- Closes the mouth of a drone's net launcher until the shot, then must fly off whole.
- Datum: launcher axis at the rim, z up. The mouth reaches from z 45 to z -100 and is 110 mm wide at its middle, with a bulged top and bottom, sides hollowed by 1.5 mm and a 2 mm wall.
- Four barrels, 16.5 mm outside, end in its corners at (±53, 33) and (±60, -84). A weight leaves each with 180 N behind it.
- The wall has four windows, 8.6 mm wide and 5.5 mm long, starting 16 mm behind the rim, at z -5 and -48 on both sides. The wall inside them is flat, 48.5 and 50.5 mm from the middle.
- A tether leaves by a notch in the bottom of the rim, 5.8 mm wide.
- Flight at 100 km/h in rain; fitted by hand.
- 200 a year.

It must hold against wind and shaking, yet give way at once to four weights. I use a 2 mm plate with four soft hooks for the wall's windows.

Each hook is 8 mm wide, 1.4 mm thick and 16 mm long, and bites 1 mm. Bending it that far takes about 2.2 N and strains it by 0.8 %, so it survives many fittings. The back of each barb is ramped, so a straight push frees it; I expect the cover to come off at about 16 N, to be tested. One weight alone has 180 N behind it.

A lip 5 mm deep, 0.3 mm clear at the rim and tapering by 2.5 mm, finds the mouth by feel. It is cut away round the barrels, the hooks and the tether's notch. Round lobes of 9 mm radius cover the barrels, so the weights strike the plate itself.

Thin hooks standing on a lobed plate suit powder printing in PA12, which is tough enough to flex.

CAD program (CadQuery, mm):

```python
"""Net cover. A tapered lip finds the mouth, and four hooks catch in the wall's windows. Their backs are ramped, so the weights knock the cover off.
The origin is on the launcher's axis, 99 mm behind the rim; the shot goes toward -y."""

import math
import cadquery as cq

MUZZLE_L = 18
HEAD_L = 99
HEAD_WALL = 2
COVER_T = 2
HEAD_ROWS = [(-HEAD_L, (53, 34), (60, -85), 45, -100, 55), (-58, (41, 33), (48, -73), 50, -86, 49), (-38, (29, 31), (40, -64), 44, -72, 40),
             (-MUZZLE_L, (15, 15), (15, -15), 21, -21, 21)]  # y, upper and lower corner, top, bottom, side
HEAD_LOBES, LOBE_R = [(53, 33), (60, -84)], 9
BARREL_D = 16.5
LIP_L, LIP_PLAY, LIP_TAPER = 5, 0.3, 2.5  # leads the cover into the mouth
HOOKS, HOOK_W, HOOK_T, HOOK_L, HOOK_BITE = [(48.2, -5), (50.2, -48)], 8, 1.4, 16, 1  # 2.2 N each; the cover pulls off at about 16 N
TETHER_NOTCH = (5, 6)
SIDES = (1, -1)
SIDE_VIEW = "XZ"  # x and z; its normal is -y


def both(points):
    """The points and their mirror images across x = 0."""
    return [(s * p[0], *p[1:]) for s in SIDES for p in points]


def head_section(row, wall=0, by=0):
    y, upper, lower, top, bottom, side = row
    a, b = (upper[0] - 0.75 * wall, upper[1] - 0.75 * wall), (lower[0] - 0.75 * wall, lower[1] + 0.75 * wall)
    middle = (a[1] + b[1]) / 2
    return (
        cq.Workplane(SIDE_VIEW, origin=(0, y + by, 0))
        .moveTo(*b)
        .threePointArc((side - wall, middle), a)
        .threePointArc((0, top - wall), (-a[0], a[1]))
        .threePointArc((wall - side, middle), (-b[0], b[1]))
        .threePointArc((0, bottom + wall), b)
        .close()
    )


def loft(*sections):
    return cq.Workplane(obj=cq.Solid.makeLoft([section.val() for section in sections]))


mouth, lip = HEAD_ROWS[0], HEAD_WALL + LIP_PLAY
barb = LIP_PLAY + HOOK_BITE
hook = [(-HOOK_T, 0), (0, 0), (0, HOOK_L - LIP_PLAY), (barb, HOOK_L + HOOK_BITE), (barb, HOOK_L + 1.6), (-0.6, HOOK_L + 5), (-HOOK_T, HOOK_L + 5)]
lobes = cq.Workplane(SIDE_VIEW, origin=(0, -HEAD_L, 0)).pushPoints(both(HEAD_LOBES))

cover = loft(head_section(mouth, lip), head_section(mouth, lip + LIP_TAPER, LIP_L))
cover = cover.cut(loft(head_section(mouth, lip + 2), head_section(mouth, lip + LIP_TAPER + 1.3, LIP_L)))
cover = cover.cut(lobes.circle((BARREL_D + 10) / 2).extrude(-LIP_L))
cover = cover.cut(
    cq.Workplane("XY")
    .box(2 * TETHER_NOTCH[0], HEAD_L, -mouth[4], centered=(True, False, False))
    .translate((0, -HEAD_L, mouth[4]))
)
for _, z in HOOKS:
    cover = cover.cut(
        cq.Workplane("XY")
        .box(160, HEAD_L, HOOK_W + 5, centered=(True, False, True))
        .translate((0, -HEAD_L, z))
    )

plate = head_section(mouth).extrude(COVER_T)
for x, z in both(HEAD_LOBES):
    plate = plate.union(
        cq.Workplane(SIDE_VIEW, origin=(0, -HEAD_L, 0)).center(x, z).circle(LOBE_R).extrude(COVER_T)
    )
cover = cover.union(plate)

for x, z in both(HOOKS):
    cover = cover.union(
        cq.Workplane("XY", origin=(0, 0, z))
        .polyline([(x + math.copysign(1, x) * u, v - HEAD_L) for u, v in hook])
        .close()
        .extrude(HOOK_W / 2, both=True)
    )

result = cover
```
